This shaft carries torque from a ratchet to a toothed wheel that pulls steel strap. Positions in mm along the axis, from the tool's front face:

- Needle bearings: bore 14 at -0.8 to 11.2; bore 20 at 43.3 to 59.3. The needles run directly on the shaft.
- Link plate, bore 14.2: 11.5 to 13.
- Wheel, hexagon bore 16: 13.2 to 29.2.
- Ratchet, hexagon bore 16: 67 to 78.6.
- Lever and pawl carrier turn on it: bores 20 between 59.6 and 66.8, bores 14 between 78.8 and 86.
- A 1 mm shim and a 14 mm circlip close each end, outside -0.9 and 86.2.

It enters from the rear, with the wheel already in place. Loads: 128 Nm, and 16 kN across the wheel. The wheel must be replaceable. 2,000 a year.

Every piece must slip on from an end, so the shaft is thickest in the middle. A 20 mm journal runs from 29.2 to 66.8, with a hexagon of 15.9 mm across flats on each side and 14 mm ends. The hexagon's corners, 18.4 mm across, pass the 20 mm bearing.

Hexagons carry the torque without keys, which would weaken such a thin shaft. In the hexagons, the weakest section for torque, 128 Nm gives 128,000 / (0.19 x 15.9³) = about 170 MPa.

Beside the wheel the shaft steps down to the front journal. The front bearing takes about 10.4 kN, 8 mm away, which is 83 Nm or about 310 MPa in bending. That shoulder has a 0.9 mm fillet, which flares from the journal at 13.2 to a radius of 7.9 mm at the hexagon's face at 14.1 and still clears the wheel's bore. Without it a sharp corner would stand at 14.1, where 10.4 kN x 8.9 mm = 93 Nm gives about 350 MPa even before the notch raises it.

Needles need a hard race and the shaft a tough core, so it is 16MnCr5, turned, milled, case-hardened to 60 HRC and ground on the journals. Circlip grooves of 13.4 mm diameter lie near both ends.

The part in CadQuery (millimetres):

```python
"""Feed shaft."""

from math import sqrt
import cadquery as cq

RUN = 0.04
END_PLAY = 0.2
RACE_FIT = 0.01
FRONT_BEARING, REAR_BEARING = (14, 20, 12), (20, 26, 16)  # ISO 3245 drawn cups
CHEEK_Y = 11.3
REAR_Y = (43.2, 59.4)
WHEEL_W = 16
DRIVE_HEX = 16
WHEEL_Y, SHAFT_END, SHIM, CLIP = 13.2, 3, (14, 20, 1), (13.4, 1)
SHAFT_FILLET = 0.9  # at the front journal's shoulder
HEAD_W = 18
FORK_W = 12
CARRIER_T = 4

CARRIER_Y = REAR_Y[1] + END_PLAY
HEAD_Y = CARRIER_Y + CARRIER_T + END_PLAY + HEAD_W / 2
CARRIER_HALF = HEAD_Y - CARRIER_Y
SHIM_Y = HEAD_Y + CARRIER_HALF + END_PLAY
CUP_Y = CHEEK_Y - FRONT_BEARING[2] - 0.1  # the cup's lip stands out under the shim
CLIP_Y = (CUP_Y - SHIM[2] - CLIP[1] - END_PLAY, SHIM_Y + SHIM[2])


def cylinder(diameter, z0, z1):
    return cq.Workplane("XY", origin=(0, 0, z0)).circle(diameter / 2).extrude(z1 - z0)


def hexagon(flats, z0, z1):
    return (
        cq.Workplane("XY", origin=(0, 0, z0))
        .transformed(rotate=(0, 0, 30))
        .polygon(6, 2 * flats / sqrt(3))
        .extrude(z1 - z0)
    )


def revolved(profile):
    """Revolves corners (radius, z)."""
    return cq.Workplane("XZ").polyline(profile).close().revolve(360, (0, 0), (0, 1))


FEED_STEPS = (CUP_Y - SHAFT_END - 0.6, WHEEL_Y + SHAFT_FILLET, WHEEL_Y + WHEEL_W, HEAD_Y - FORK_W / 2, HEAD_Y + FORK_W / 2 - END_PLAY, SHIM_Y + SHAFT_END + 0.5)

start, wheel, shoulder, ratchet, tail, end = FEED_STEPS
race = (FRONT_BEARING[0] - RACE_FIT) / 2

front_journal = (  # with the hexagons, onto whose face its fillet flares
    cylinder(2 * race, CLIP_Y[0], wheel)
    .union(hexagon(DRIVE_HEX - 0.1, wheel, tail))
    .edges("%CIRCLE")
    .edges(">Z")
    .fillet(SHAFT_FILLET)
)

shaft = (
    cylinder(FRONT_BEARING[0] - RUN, start, end)
    .faces("<Z or >Z")
    .chamfer(0.5)
    .union(front_journal)
    .union(cylinder(REAR_BEARING[0] - RACE_FIT, shoulder, REAR_Y[1]))
    .union(cylinder(REAR_BEARING[0] - RUN, shoulder, ratchet))
)

for z in CLIP_Y:  # DIN 471 grooves
    groove = (
        cq.Workplane("XY", origin=(0, 0, z))
        .circle(DRIVE_HEX)
        .circle(CLIP[0] / 2)
        .extrude(CLIP[1] + 0.1)
    )
    shaft = shaft.cut(groove)

for z, tip in ((start, start + 2), (end, end - 2)):
    shaft = shaft.cut(revolved([(0, z), (2, z), (0, tip)]))  # centre holes

result = shaft
```
